- Lower surface of a drone's left outer wing, from the panel joint to the tip cap.
- Datum: leading edge at the joint; y outboard, x aft. Leading and trailing edges: y 0: 0, 300; y 110: 28, 286; y 200: 44, 272; y 580: 62, 272; y 1,080: 87, 269.
- Section: 15 % thick (14.5 % at the end), camber a third of that at 30 % chord. The upper skin meets it on the chord plane.
- An aileron fills y 210 to 1,010; its hinge is at x 226, and it needs 8 mm ahead of that. A 3 mm spar closes the gap at x 215 to 218.
- A servo box, 54 × 52 mm, comes through at y 271, x 188.
- Air load: about 1.4 kPa on the wing at 4 g.
- Rain, sun, −20 to 45 °C.
- 60 a year.

This is a long, shallow, doubly curved shell, needed 60 times a year. Thermoformed ABS needs only a simple tool; laminate would take hours of hand work for each one. The skin parts on the chord plane, so it has no undercut and lifts straight off. The finished wall is 1.0 mm.

The sheet alone would bow under 1.4 kPa. It is therefore bonded to ribs and to the closing spar, with which it and the upper skin form a closed box ahead of the aileron.

Openings are routed after forming, since their edges must be accurate. The aileron cut-out starts at x 218, so the skin's edge lands on the spar's full 3 mm. Its corners have a 2.3 mm radius. The servo opening is 54.4 × 52.4 mm, 0.2 mm clear of the box on each side, with 4.2 mm corners. Paint shields the ABS from the sun; bonding faces stay bare.

The part in build123d (millimetres):

```python
"""Outer lower skin left.

The brief's datum, the leading edge at the joint, lies at (916, -720, 0) here. x runs aft, outboard is -y, and z is up from the chord plane.
"""

import math
from bisect import bisect
from functools import cache
from build123d import *

WING_WALL = 0.8
SKIN = 1.0
EDGE = 1.3
SNUG = 0.08
PAST = 3.5  # how far a shell's room, and the cavity of its tool, run past the parting
WING_ROOT, WING_JOINT, WING_TIP, HALF_SPAN = 160, 720, 1800, 1960
WING = [(0, 916, 1216, 0.15, 0), (WING_JOINT, 916, 1216, 0.15, 0), (830, 944, 1202, 0.15, 0), (920, 960, 1188, 0.15, 0), (1300, 978, 1188, 0.15, 0),
        (1740, 1000, 1188, 0.15, 0), (WING_TIP, 1003, 1185, 0.145, 0), (1870, 1009, 1168, 0.13, 3), (1920, 1017, 1142, 0.115, 8), (1948, 1028, 1116, 0.1, 12),
        (HALF_SPAN, 1042, 1096, 0.08, 14)]
CAMBER = 1 / 3
CAMBER_AT = 0.3
SPAR_X = 1035
BOOM_Y = 660


def smooth(rows, s):
    """The row at s, on curves that pass through the given rows and never overshoot them."""
    k = min(max(bisect([r[0] for r in rows], s) - 1, 0), len(rows) - 2)
    rate = lambda i: [(v - u) / (rows[i + 1][0] - rows[i][0]) for u, v in zip(rows[i], rows[i + 1])]
    slope = lambda i: rate(0) if i == 0 else rate(i - 1) if i == len(rows) - 1 else [2 * p * q / (p + q) if p * q > 0 else 0 for p, q in zip(rate(i - 1), rate(i))]
    h = rows[k + 1][0] - rows[k][0]
    t = (s - rows[k][0]) / h
    return [(1 + 2 * t) * (1 - t) ** 2 * a + t * (1 - t) ** 2 * h * p + t * t * (3 - 2 * t) * b + t * t * (t - 1) * h * q for a, b, p, q in zip(rows[k], rows[k + 1], slope(k), slope(k + 1))]


def foil(rows, camber=0.0, wall=SKIN, edge=EDGE):
    """One side of an aerofoil: (place along the span, station, distance from the chord plane) for t from nose to tail."""
    row = cache(lambda s: smooth(rows, s))

    def skin(s, t):
        _, le, te, thick, _ = row(s)
        u = t * t
        half = 5 * thick * (0.2969 * t - 0.126 * u - 0.3516 * u ** 2 + 0.2843 * u ** 3 - 0.1036 * u ** 4)  # NACA four-digit
        mean = camber * thick * (1 - ((u - CAMBER_AT) / (CAMBER_AT if u < CAMBER_AT else 1 - CAMBER_AT)) ** 2)
        return s, le + (te - le) * u, (te - le) * (half + mean) + edge * u
    skin.chord, skin.wall, skin.lip = lambda s: row(s)[2] - row(s)[1], wall, edge - 0.3  # the sheet gathers to a lip at the edge
    return skin


def under(skin, s, t, depth):
    """The point of the section at s that lies depth under the skin."""
    at, tt = s, min(max(t, 0.004), 0.996)
    for _ in range(5 if depth else 1):
        a = [v - u for u, v in zip(skin(at - 0.25, tt), skin(at + 0.25, tt))]
        b = [v - u for u, v in zip(skin(at, tt - 0.003), skin(at, tt + 0.003))]
        n = (a[1] * b[2] - a[2] * b[1], a[2] * b[0] - a[0] * b[2], a[0] * b[1] - a[1] * b[0])
        p = [c - depth * v / math.hypot(*n) for c, v in zip(skin(at, t), n)]
        at += s - p[0]
    return p[1], p[2]


def contour(skin, s, depth=0.0, slack=(0, 0), count=20):
    """Points of a half section. An aerofoil's room ends short of its tail; slack thickens the bond line at its nose, and behind it."""
    nose, flank = slack
    end = math.sqrt(1 - (depth + (depth > 0) * (skin.lip - skin.wall) + 12 * max(depth + flank - skin.wall, 0)) / skin.chord(s)) if skin.chord else 1
    return [under(skin, s, end * k / count, depth + nose + (flank - nose) * min(max(k - 4, 0) / 3, 1)) for k in range(count + 1)]


def curve(points):
    return Edge.make_spline([Vector(*p) for p in points], parameters=list(range(len(points))))


def lines(*points):
    return [Edge.make_line(a, b) for a, b in zip(points, points[1:])]


def half_section(skin, s, depth, past, place):
    p = contour(skin, s, depth)
    seam = 0 if past else SNUG
    p[0], end = (p[0][0], -0.4 if depth else seam), p[-1][0]
    if skin.chord:
        p[1:] = [(b, max(h, 0.15)) for b, h in p[1:]]
        p[-1] = (end - (0 if depth else 0.6), p[-1][1])
    else:
        p[-1] = (end, p[0][1])
    rim = [p[-1], *[(end, seam)] * bool(skin.chord and not depth), *[(end + 0.1 * past, -past), (p[0][0] - 0.1 * past, -past)] * bool(past), p[0]]
    return Wire([curve([place(s, *q) for q in p]), *lines(*(place(s, *q) for q in rim))])


def half(skin, stations, place, depth=0.0, past=0.0):
    """A half body on its parting plane; with depth, the room inside its shell."""
    return Solid.make_loft([half_section(skin, s, depth, past, place) for s in stations])


def steps(a, b, count, power=1.0):
    return [a + (b - a) * (k / count) ** power for k in range(count + 1)]


def runs(start, *more):
    """Stations from start on: so many steps to the next place, and so on."""
    stations = [start]
    for count, end in zip(more[::2], more[1::2]):
        stations += steps(stations[-1], end, count)[1:]
    return stations


def along_y(s, b, h):
    return b, s, h


def along_y_below(s, b, h):
    return b, s, -h


WING_TOP, WING_BOTTOM = foil(WING, CAMBER, WING_WALL), foil(WING, -CAMBER, WING_WALL)
INNER_SKINS, OUTER_SKINS = (foil(WING, CAMBER), WING_BOTTOM), (WING_TOP, foil(WING, -CAMBER))  # a panel's upper and lower skin


@cache
def wing_half(outer, top, room=False, cavity=False):
    """The upper or lower half of a starboard wing panel."""
    over = 4 * room + 7 * cavity
    stations = runs(WING_JOINT + 0.5 - over, 2, 740, 13, 1000, 13, 1720, 2, 1780, 2, WING_TIP + over) if outer else [WING_ROOT + 0.5 - over, WING_JOINT + over]
    skin = (OUTER_SKINS if outer else INNER_SKINS)[not top]
    return half(skin, stations, along_y if top else along_y_below, skin.wall * room, PAST * bool(over))


def solve(f, a, b):
    """Where f changes its sign between a and b."""
    for _ in range(24):
        a, b = ((a + b) / 2, b) if f(a) * f((a + b) / 2) > 0 else (a, (a + b) / 2)
    return a


def height(skin, s, x, depth=0.0):
    """A section's distance from the parting at x."""
    return under(skin, s, solve(lambda t: under(skin, s, t, depth)[0] - x, 0, 1), depth)[1]


def rod(at, d, z0, z1):
    """A cylinder on the z axis of a place."""
    return Solid.make_cylinder(d / 2, z1 - z0, Plane(at * Pos(0, 0, z0)))


def window(plane, x, y, length, width, corner, turn=0):
    """A rounded opening on a plane, as the router cuts it from the side that the plane faces."""
    with BuildSketch() as opening:
        with Locations(Pos(x, y) * Rot(0, 0, 90 + turn)):
            Circle(width / 2) if length == width == 2 * corner else RectangleRounded(width, length, corner)
    return plane, opening.sketch.face()


def cutter(plane, outline):
    return Solid.extrude(plane * outline, plane.z_dir * 250)


def shell(outer, room, windows=(), holes=()):
    """A formed skin: its body less its room, its routed windows and its drilled holes (place, diameter, depth)."""
    with BuildPart() as skin:
        add(outer)
        add(room, mode=Mode.SUBTRACT)
        if windows or holes:
            add([*(cutter(*w) for w in windows), *(rod(at, d, -deep, deep) for at, d, deep in holes)], mode=Mode.SUBTRACT)
    return skin.part


DOWN = Rot(180, 0, 0)
OUTER_SPAR_Y = (470, 1160)
BUSH = 40
LOCK_Y = OUTER_SPAR_Y[0] + BUSH / 2  # the outer panel's lock screw, where its spar is hardly bent
LIFT_PLUG = (46, 20, 16)
HARD_Y = BOOM_Y - 8
HARD_T = 12
BOLT_X = (950, 1135)
LUG_R = 8
HARD_WINDOW = (988, 14, 50, 28)
FLOAT = 0.8
BOOM_PLUG = (HARD_WINDOW[0], HARD_Y + HARD_T / 2 + FLOAT + LIFT_PLUG[1] / 2)
LATCH_X = 1060
LATCH_SCREWS = (13, 55)
FLAP = 46
COVE = 8
AILERON_X = 1188 - FLAP
AILERON_Z = 5.8
AILERON_Y = (930, 1730)
AILERON_LINK = 975
REACH = 47
THROTTLE_REACH = 75
BOX_X = (-18, 36)
BOX_Y = (-10, 42)
SERVO_LIFT = {"aileron": 2.3, "elevator": 3.2, "rudder": 4.7, "throttle": -6.8}  # servo axis off the hinge's plane


def latch_at(side):
    """The latch's seat on the wing's root, on the wing's upper skin; x points outboard."""
    z0, z1 = height(WING_TOP, 400, LATCH_X - 1), height(WING_TOP, 400, LATCH_X + 1)
    return Plane((LATCH_X, side * WING_ROOT, (z0 + z1) / 2), x_dir=(0, side, 0), z_dir=(z0 - z1, 0, 2)).location


def servo_at(hinge, kind):
    return hinge * Pos(-(THROTTLE_REACH if kind == "throttle" else REACH), 0, SERVO_LIFT[kind])


def servo_window(plane, hinge, kind, hand):
    """The opening that a servo box fills."""
    seat = plane.location.inverse() * servo_at(hinge, kind) * Pos(sum(BOX_X) / 2, hand * sum(BOX_Y) / 2, 0)
    way = Plane(seat).x_dir
    return window(plane, seat.position.X, seat.position.Y, BOX_X[1] - BOX_X[0] + 0.4, BOX_Y[1] - BOX_Y[0] + 0.4, 4.2, math.degrees(math.atan2(way.Y, way.X)))


TOP_VIEW, BOTTOM_VIEW = Plane.XY.offset(-5), Plane((0, 0, 5), x_dir=(1, 0, 0), z_dir=(0, 0, -1))
AILERON_HINGE = {side: Pos(AILERON_X, side * AILERON_LINK, AILERON_Z) * DOWN for side in (-1, 1)}  # x aft, z toward the horn


def view_of(top):
    return TOP_VIEW if top else BOTTOM_VIEW


def notch(plane, hinge_x, y0, y1):
    """Where a fixed skin makes way for its control surface."""
    return window(plane, hinge_x - COVE + 50, plane.y_dir.Y * (y0 + y1) / 2, 100, y1 - y0, 2.3)


def wing_windows(outer, top):
    plane = view_of(top)
    if outer:
        return [notch(plane, AILERON_X, *AILERON_Y), *([] if top else [servo_window(plane, AILERON_HINGE[1], "aileron", -1)])]
    return [] if top else [*(window(plane, x, -HARD_Y, 2 * LUG_R + 9, HARD_T + 4, 3.2) for x in BOLT_X),
                            window(plane, BOOM_PLUG[0], -BOOM_PLUG[1], *(v + 2 * FLOAT + 0.6 for v in LIFT_PLUG[:2]), 4.2)]


def wing_holes(outer, top):
    if outer:
        return []
    return [(latch_at(1) * Pos(x, 0, 0), 3.2, 3) for x in LATCH_SCREWS] if top else [(Pos(SPAR_X, LOCK_Y, -height(WING_BOTTOM, 400, SPAR_X)) * DOWN, 9, 3)]


@cache
def wing_skin(outer, top):
    return shell(wing_half(outer, top), wing_half(outer, top, True), wing_windows(outer, top), wing_holes(outer, top))


piece = wing_skin(True, False)
about = Plane.XZ

with BuildPart() as other:
    add(piece)
    mirror(about=about, mode=Mode.REPLACE)

result = other.part
```
